The lid of a sealed battery hull has a threaded port, which serves for vacuum tests. In use this part closes the port and carries the hull's safety vent.

- Port: a 48 mm round seat with an M24 x 1.5 thread, 14 mm deep in all. A recess in its face, 33.4 across and 1.9 deep, holds an O-ring 28 x 2.5.
- Bought vent: M16 x 1.5 thread, 14 long, under a 24 mm head that is 4 high. Its flat seal, 23 across, is 1.6 thick when squeezed. Air must reach it from the hull.
- The vent must not stand above its surroundings, where lines and boat hooks could catch it.
- Removed with a tool, not by idle fingers.
- Pressure: 4 kPa from inside, 1 m of water from outside.
- Sun and salt water; five a year.

Both threads and the sealing face share one axis, so this is a turned part. Acetal cuts clean threads, doesn't corrode and runs smoothly in the port. It must be a black, UV-stabilised grade, as natural acetal chalks and cracks in the sun.

A 48 mm head, 8 mm thick, covers the O-ring and squeezes it from 2.5 to 1.9 mm. Below it the M24 plug is 12 mm long, 2 mm short of the port's depth. Its first 3 mm are relieved to 21.8 mm, so that the thread runs out before the head and the faces can meet.

The M16 thread goes right through, which gives the vent its air. A recess 26 mm wide and 5.6 mm deep takes the vent's head and squeezed seal, 4 + 1.6, so it ends flush. Two 4 mm holes, 38 mm apart and 3 deep, take a pin spanner; the smooth rim gives fingers little grip once the cap is tight. The upper rim has a 1 mm chamfer.

CAD program (build123d, mm):

```python
"""Vent cap."""

import math
from build123d import *

UP = (Align.CENTER, Align.CENTER, Align.MIN)
DOWN = (Align.CENTER, Align.CENTER, Align.MAX)
GLAND_D = 16
PORT_SEAL_FITTED = 1.6
VENT_D = 48
VENT_CAP_T = 8
VENT_THREAD = 24
VENT_PLUG_L = 12
VALVE_T = 4
VALVE_RECESS_D = 26
VALVE_RECESS_DEPTH = VALVE_T + PORT_SEAL_FITTED
GRIP_SPAN, GRIP_D, GRIP_DEPTH = 38, 4, 3  # holes for a pin spanner


def polar(radius, angle):
    return radius * math.cos(math.radians(angle)), radius * math.sin(math.radians(angle))


def shifted(points, by):
    return [(x + by[0], y + by[1]) for x, y in points]


def pair(centre, distance, angle=0):
    return shifted([polar(-distance / 2, angle), polar(distance / 2, angle)], centre)


GRIP_HOLES = pair((0, 0), GRIP_SPAN)
VENT_RELIEF = (21.8, 3)

with BuildPart() as cap:
    Cylinder(VENT_D / 2, VENT_CAP_T, align=UP)
    chamfer(cap.edges().filter_by(GeomType.CIRCLE).sort_by(Axis.Z)[-1], 1)
    Cylinder(VENT_RELIEF[0] / 2, VENT_RELIEF[1], align=DOWN)
    with Locations((0, 0, -VENT_RELIEF[1])):
        Cylinder(VENT_THREAD / 2, VENT_PLUG_L - VENT_RELIEF[1], align=DOWN)
    chamfer(cap.edges().filter_by(GeomType.CIRCLE).sort_by(Axis.Z)[0], 1.2)
    with Locations((0, 0, VENT_CAP_T)):
        CounterBoreHole(GLAND_D / 2, VALVE_RECESS_D / 2, VALVE_RECESS_DEPTH)
    with Locations([(*at, VENT_CAP_T) for at in GRIP_HOLES]):
        Cylinder(GRIP_D / 2, GRIP_DEPTH, align=DOWN, mode=Mode.SUBTRACT)

result = cap.part
```
